When a climbing prosthesis takes full weight on its toe, an elastomer buffer in the swinging foot link runs against a block that stands still. This is the block.

Datum: ankle axis, with x pointing outward along the block's working face, which is radial.

- **Buffer:** meets the face 19 mm out, squeezed to 13 × 10.6 mm, with up to 4 kN.
- **Pin:** hardened, 5 mm, parallel to the axis at 19 mm out and 4.3 mm behind the face; held in both cheeks of a 12 mm fork.
- **Link:** 11 mm thick. Its slot, between radii 12.2 and 27, swings past the block by 32°. At one end of the swing, the slot's end comes 28° behind the face, with 5 mm corner radii.
- **A soft bumper** in that end presses on the block's back.
- Greased; 100 a year.

The slot sets the outline: a sector between two arcs. I keep 0.3 mm from each, so the block spans radii 12.5 to 26.7. It reaches back 27°, which leaves room for the slot's end, and its rear corners are rounded to 4.7 mm to nest in the slot's corners.

The thickness is 10.8 mm. The chamfers leave 10.2 mm of it flat, so the buffer's 10.6 mm reaches 0.2 mm over the chamfer on each side, which does the rubber no harm. The block still lies within the link, clear of the fork's cheeks.

Between its chamfers the hole bears on 10.2 mm of the pin. At 4 kN the pin presses on it with 4,000/(5 × 10.2) = 78 MPa, easy for 7075. The metal is thinnest between hole and face, at 1.8 mm, but there the buffer pushes it squarely against the pin.

The block is milled and the hole reamed from the top, then it is turned over. Edges get 0.3 mm chamfers, so they don't cut the rubber or scrape the grease away, and the surface is anodised.

CAD program (build123d, mm):

```python
"""Anvil."""

from build123d import *

LEAD_IN = 0.3
NECK_R = 12.2
BUFFER_ARM = 19
SLOT_TO = 27
SLOT_END_R = 5
ANVIL_SWEEP = 27
ANVIL_PLAY = 0.3
ANVIL_T = 10.8
ANVIL_PIN_D = 5
ANVIL_PIN_BEHIND = 4.3


def polar(radius, angle, centre=(0, 0)):
    return Vector(centre) + Vector(radius, 0).rotate(Axis.Z, angle)


def corners(face):
    """The vertices at which an outline has a kink."""
    edges = face.outer_wire().order_edges()
    return [face.vertices().sort_by_distance(a @ 1)[0] for a, b in zip(edges, edges[1:] + edges[:1]) if (a % 1).dot(b % 0) < 0.99]


ANVIL_PIN = Vector(BUFFER_ARM, -ANVIL_PIN_BEHIND)  # with x along the anvil's face


def anvil_outline():
    with BuildSketch() as outline:
        Circle(SLOT_TO - ANVIL_PLAY)
        Circle(NECK_R + ANVIL_PLAY, mode=Mode.SUBTRACT)
        Polygon((0, 0), polar(2 * SLOT_TO, -ANVIL_SWEEP), (2 * SLOT_TO, 0), align=None, mode=Mode.INTERSECT)
        fillet(outline.vertices().sort_by(Axis.Y)[:2], SLOT_END_R - ANVIL_PLAY)
        fillet(corners(outline.face()), 2 * LEAD_IN)
    return outline.sketch


with BuildPart() as anvil:
    with BuildSketch():
        add(anvil_outline())
    extrude(amount=ANVIL_T / 2, both=True)
    with Locations(Plane.XY.offset(ANVIL_T / 2)), Locations(ANVIL_PIN):
        Hole(ANVIL_PIN_D / 2)
    chamfer([e for f in anvil.faces().filter_by(Plane.XY) for e in f.edges()], LEAD_IN)

result = anvil.part
```
